In a flapping micro robot, a U-shaped yoke carries the actuator's push to both wings. A polyimide strip, 2.0 mm wide, runs through the whole U and is folded at its two bottom corners with a radius of 0.07 mm. I need the stiff face for the floor of the U, one above the strip and one below it.

The middle planes of the strip in the two legs are 2.175 mm apart. Strip and adhesive together are 0.0425 mm thick. A link stands on the middle of the floor and pushes or pulls with up to 0.14 N, by estimate. The floor moves 0.41 mm each way, up and down, and at rest the strip's middle plane is 0.55 mm above the robot's back plane, which the yoke may not pass. The moving mass should be small. Forty faces a year.

A plain rectangle does this job: 2.0 mm wide like the strip, 1.975 mm long and 0.06 mm thick, in phenolic laminate.

Each end stops 0.1 mm short of the leg's middle plane. That leaves the film bare through its 0.07 mm bend, so the corner folds where it should.

The two faces work as a sandwich with the film between them. Taken as a beam 2.175 mm long with 0.14 N in the middle, the floor sees 0.076 N mm and about 9 MPa, against 100 MPa. At the bottom of its travel the lower face is still 0.06 mm above the back plane.

Loose pieces this small would be hard to line up across a film. The face is therefore made by slots cut in a larger sheet, which is pressed to the film on dowels and only then cut out by laser.

CAD program (build123d, mm):

```python
"""Yoke face. Floor of the yoke, on which the tip link stands."""

from build123d import *

FACE_T = 0.06  # each face of a link
FILM_T = 0.0175  # polyimide in the transmission; thinner film yields or buckles under the laminate wings
ADHESIVE_T = 0.0125  # acrylic sheet under each face, and nowhere else
BONDED_T = FILM_T + 2 * ADHESIVE_T
STRIP_T = BONDED_T + 2 * FACE_T
STROKE_X = 1.55
WEB_T = 0.3
CRANK = WEB_T + STRIP_T  # made up of sheet thicknesses alone; turns 0.4 mm either way into 60 degrees, 2,600 rad/m
STRIP_W = 2.0
FOLD_SETBACK = 0.1
YOKE_X = STROKE_X - CRANK
FLOOR_FACE_L = 2 * (YOKE_X - FOLD_SETBACK)
width = STRIP_W
length = FLOOR_FACE_L
thickness = FACE_T

with BuildPart() as sheet:
    with BuildSketch():
        Rectangle(width, length, align=(Align.CENTER, Align.MIN))
    extrude(amount=thickness)

result = sheet.part
```
